- Two of these make the bolted joint at the bottom of a cyclone, where chips fall into a two-way outlet. The same flange serves both sides.
- Upper side: a 2 mm steel cone ends on it, 222 mm outside and about 218 mm inside.
- Lower side: two 1.2 mm tubes spread from it at 40° from vertical, to opposite sides. Together they cover 259 mm along the spread and 227 mm across it.
- Between the pair lies 3 mm foam, closed to 2 mm on 20 mm washers round M8 bolts.
- Load: the outlet and its hoses, under 150 N, and suction up to 3.6 kPa.
- Chips must not find a ledge to hang on.
- Needed: 800 a year.

Chips fall through, so each opening must be no smaller than the one above. The cone is about 218 mm inside, the flange's bore is 220.4 mm, and the tubes below are wider still.

The bolts have to clear the tubes, which reach 130 mm from the centre along their spread. Six M8 bolts on a 292 mm circle leave a 60° gap for each tube to lean through. The flange is welded on with the spread midway between two bolts.

An outside diameter of 320 mm leaves 9.5 mm of steel beyond each 9 mm hole, and 4 mm of foam beyond each washer hole in the gasket.

It is laser-cut from 4 mm S235, which welds readily to cone and tubes. Being a plain ring with even holes, it fits either way up.

The part in FreeCAD (millimetres):

```python
"""Chip flange."""

import math

import FreeCAD as App
import Part
from FreeCAD import Vector

PLATE = 4
HOLE_M8 = 9
SEAM = 0.2  # root gap of a weld
THROAT_D = 220
CHIP_FLANGE = (320, THROAT_D + 2 * SEAM, 292, 6)

outer_d, inner_d, bolt_circle_d, bolts = CHIP_FLANGE

cutters = [Part.makeCylinder(inner_d / 2, PLATE)]
for i in range(bolts):
    angle = 2 * math.pi * i / bolts
    center = Vector(math.cos(angle), math.sin(angle), 0) * (bolt_circle_d / 2)
    cutters.append(Part.makeCylinder(HOLE_M8 / 2, PLATE, center))

result = Part.makeCylinder(outer_d / 2, PLATE).cut(cutters)
Part.show(result)
```
